A carrier for the electronics in a robot's torso, closing the back of its frame. Datum: robot's middle (x) and the lower frame screws (z).

Mates with:
- frame: two flat rear edges, 8 mm wide, M4 threads at x = ±74, z = 0 and 157;
- computer, 0.72 kg, in front: 120 × 110 mm, M3 threads at x = ±50, z = 3 and 97;
- two 50 mm fans behind, centred on x = ±30, z = 137, each held by M4 threads at two opposite corners, 20 mm off centre both ways;
- two motor driver boards behind, centred on x = ±30, z = 41, on M3 standoffs 24 mm to each side and 28 mm above and below. Their studs are 4 mm long and must not touch the computer.

Air must pass through at the fans. Room: x = ±85, z = −17 to 185. The team builds 60 a year.

Parts sit on both faces, and the whole group should be wired on the bench and then bolted to the frame. A flat plate allows that, so I have it laser-cut from aluminium, 162 × 179 mm, then drilled and tapped.

The boards' studs settle the thickness. The boards lie right behind the computer, and in a 4 mm plate a 4 mm stud would end flush. That would leave no gap to the computer, and as sheet and studs each vary by a tenth or two, some studs would press on its case. So the plate is cut from 5 mm sheet: a stud then keeps its full length of thread and ends 1 mm short of the computer's seat. A thinner plate would let the studs press on the case.

Eight M3 threads take the standoffs. All other screws pass through: 3.4 mm holes for the computer, 4.5 mm for frame and fans. The computer's screw heads lie above and below the boards, so it can be unscrewed with the boards in place.

Each fan blows through a 46 mm opening. Between the two openings 14 mm of plate remain, enough for fans of 26 g.

The model, in FreeCAD:

```python
"""Computer tray, seen from the front: x across, y up from the floor. The lower frame screws, the brief's z = 0, lie at y = 905; the plate's rear face lies on z = 0."""

import FreeCAD as App
import Part
from FreeCAD import Vector


def corners(a, b, x=0, y=0):
    return [(x + i * a, y + j * b) for i in (1, -1) for j in (1, -1)]


CLEAR = {2: 2.4, 2.5: 2.9, 3: 3.4, 4: 4.5, 5: 5.5, 6: 6.6, 8: 9}
DRIVER_BOARD = (56, 64)
board_holes = lambda size, x=0, y=0: corners(size[0] / 2 - 4, size[1] / 2 - 4, x, y)
FRAME_T = 8
FRAME_X = 70
TRAY_Z = (905, 1062)
TRAY_T = 5  # the boards' studs are 4 long, and end 1 short of the computer
COMPUTER_Z = 955
COMPUTER_BOLTS = corners(50, 47)
FANS, FAN_BOLTS, SWING_DRIVERS = [(30, 1042), (-30, 1042)], [(20, 20), (-20, -20)], [(30, 946), (-30, 946)]


def oblong(width, height, thickness, radius, x=0, y=0):
    box = Part.makeBox(width, height, thickness, Vector(x - width / 2, y - height / 2, 0))
    upright = [e for e in box.Edges if e.BoundBox.ZLength > thickness / 2]
    return box.makeFillet(radius, upright)


def shifted(spots, x=0, y=0):
    return [(u + x, v + y) for u, v in spots]


def plate(blank, thickness, holes=()):
    """A flat piece on z = 0; holes: (diameter, spots)."""
    drills = [Part.makeCylinder(d / 2, thickness + 2, Vector(x, y, -1)) for d, spots in holes for x, y in spots]
    return blank.cut(drills)


frame_bolts = lambda ys: [(s * (FRAME_X + FRAME_T / 2), y) for s in (1, -1) for y in ys]

holes = [
    (CLEAR[4], frame_bolts(TRAY_Z) + [hole for fan in FANS for hole in shifted(FAN_BOLTS, *fan)]),
    (CLEAR[3], shifted(COMPUTER_BOLTS, 0, COMPUTER_Z)),
    (46, FANS),
    (3, [hole for spot in SWING_DRIVERS for hole in board_holes(DRIVER_BOARD, *spot)]),
]

blank = oblong(2 * (FRAME_X + FRAME_T) + 6, TRAY_Z[1] - TRAY_Z[0] + 22, TRAY_T, 6, 0, sum(TRAY_Z) / 2)
result = plate(blank, TRAY_T, holes)
Part.show(result)
```
